Design the piece that keeps a slide switch in the deck of a battery toy; a child fits it from below without tools. Heights are from the deck's underside. The switch's flange, 19.5 mm long and 0.5 mm thick, has its top against a recess ceiling at +3.8 mm. Its body is 11 mm long and reaches down to -1.7 mm. Three solder tags, 0.4 mm thick and 3 mm apart along the body, reach -4.7 mm and carry leads. The recess is 19.9 mm long and 6.1 mm wide at its mouth, and its walls lean inward by 1° on the way up. At each end of it, above the 2.1 mm thick deck, a window 4.4 mm wide opens outward over the deck's top face. A thumb slides the lever with about 2 N and may lean on it. The yearly need is 100,000.

The switch has to be held up against its ceiling while the tags stay free. A stirrup does both. Its floor passes 0.6 mm below the tags, and two pads rise from it to carry the ends of the switch body. The pads start 4 mm from the middle, 0.8 mm clear of the outer tags.

Two arms, 1.1 mm thick, go up through the recess and hook over the deck's top face in the windows. Each barb stands out 0.7 mm and bends its arm by about 0.54 mm on the way in. Over a free length of 7.4 mm the strain is 1.5 × 1.1 × 0.54 / 7.4² = 1.6%, which ABS bears for a few fittings. The pads stop 0.2 mm short of the switch, so the barbs have room to spring out.

The profile is the same across its 4 mm width, so an injection mould can draw it sideways with no side cores, parted in the middle and gated under the stirrup.

CAD program (build123d, mm):

```python
"""Switch holder. A stirrup whose pads carry the switch and whose arms hook over the deck. Drawn with x along the switch and y up; the deck's underside is at y = 11.2."""

from build123d import *

PLAY = 0.2  # half of it sets each arm's tip inward, so that it finds the recess
LEAD_IN = 0.3
BOX_HALF_H = 11.2
DECK_Z, DECK_T = BOX_HALF_H, 2.1
DECK_TOP = DECK_Z + DECK_T
SWITCH_Z = 15
SWITCH_L = 11
SWITCH_H = 5.5
SWITCH_FLANGE_L = 19.5
SWITCH_FLANGE_T = 0.5
HOLDER_W, HOLDER_ARM, HOLDER_PAD, HOLDER_T, HOLDER_BOTTOM, HOLDER_BARB = 4, 1.1, 1.5, 2.4, 3.5, 0.7
HOLDER_ROOM = 0.2  # the holder can rise this far past its barbs before it meets the switch

outer, floor = SWITCH_FLANGE_L / 2, HOLDER_BOTTOM + HOLDER_T
top, pad_top, pad = SWITCH_Z - SWITCH_FLANGE_T - HOLDER_ROOM, SWITCH_Z - SWITCH_H - HOLDER_ROOM, SWITCH_L / 2
half = [(outer, HOLDER_BOTTOM), (outer, DECK_TOP), (outer + HOLDER_BARB, DECK_TOP), (outer + HOLDER_BARB, DECK_TOP + LEAD_IN), (outer - PLAY / 2, top),
        (outer - HOLDER_ARM, top), (outer - HOLDER_ARM, floor), (pad, floor), (pad, pad_top), (pad - HOLDER_PAD, pad_top), (pad - HOLDER_PAD, floor)]
with BuildPart() as holder:
    with BuildSketch() as profile:
        Polygon(*half, *[(-y, z) for y, z in half[::-1]], align=None)
        fillet(profile.vertices().group_by(Axis.Y)[1], 0.6)
        fillet(profile.vertices().group_by(Axis.Y)[0], 1.5)
    extrude(amount=HOLDER_W / 2, both=True)

result = holder.part
```
